Design the iron core of the rotor for a 2 hp, four-pole induction motor on 60 Hz.

- It turns inside a stator with a 98 mm bore, 85 mm long, with 36 slots. The gap should be small, but not under 0.3 mm a side.
- It sits on a shaft seat of 32.05 mm and passes on up to 24 N m without a key.
- Aluminium conductors will be cast into it under pressure, joined by a ring on each end face. They need at least 1,600 mm² of section in all, and the metal must not escape at the outside.
- Cogging and whine should be low, as pumps stand near offices.
- The stator's laminations are stamped by our supplier, and the discs from their bores are left over.
- 3,000 a year.

The leftover discs decide the process: stamped laminations of 0.5 mm M400-50A, 170 to the stack of 85 mm. Thin sheets also keep eddy losses down.

There are 28 slots of about 64 mm² each, 1,790 mm² in all. They widen from 2.6 mm near the shaft to 5.3 mm outside, which leaves teeth of an even 4.8 mm between them. A bridge of 0.5 mm closes each slot toward the gap, so the cast metal stays in.

Along the stack the slots wind on by 10°, one stator slot, against cogging and whine.

The outside is 97.3 mm, for a gap of 0.35 mm. It is ground once the core is on its shaft, as casting and shrinking disturb it. The 32 mm bore is 0.05 mm tight. That presses with roughly 120 MPa, and friction holds far more than 24 N m.

The part in CadQuery (millimetres):

```python
"""Rotor core."""

import cadquery as cq

STACK_L = 85
STATOR_BORE = 98
AIR_GAP = 0.35
CORE_SEAT_D = 32
SLOTS = 36
BARS, BAR_R, BAR_W = 28, (33, 45.2), (2.6, 5.3)
SKEW = 360 / SLOTS    # the bars wind on by one stator slot, against cogging and whine


def across(x, way=1):
    """The plane square to the shaft at x; its own x points up."""
    return cq.Plane(origin=(x, 0, 0), xDir=(0, 0, 1), normal=(way, 0, 0))


def drop(r0, w0, r1, w1):
    """A slot along +u from radius r0 to r1, w0 and w1 wide, with a round outer end."""
    return (
        cq.Workplane("XY")
        .moveTo(r0, -w0 / 2)
        .lineTo(r1, -w1 / 2)
        .tangentArcPoint((r1, w1 / 2), relative=False)
        .lineTo(r0, w0 / 2)
        .threePointArc((r0 - w0 / 2, 0), (r0, -w0 / 2))
        .close()
    )


def rotor_bars():
    bar = drop(BAR_R[0], BAR_W[0], BAR_R[1], BAR_W[1]).twistExtrude(STACK_L, SKEW).val()
    return (
        cq.Workplane(across(-STACK_L / 2))
        .polarArray(0, -SKEW / 2, 360, BARS)
        .eachpoint(lambda place: bar.moved(place), True)
    )


core = (
    cq.Workplane("YZ", origin=(-STACK_L / 2, 0, 0))
    .circle(STATOR_BORE / 2 - AIR_GAP)
    .circle(CORE_SEAT_D / 2)
    .extrude(STACK_L)
    .cut(rotor_bars())
)

result = core
```
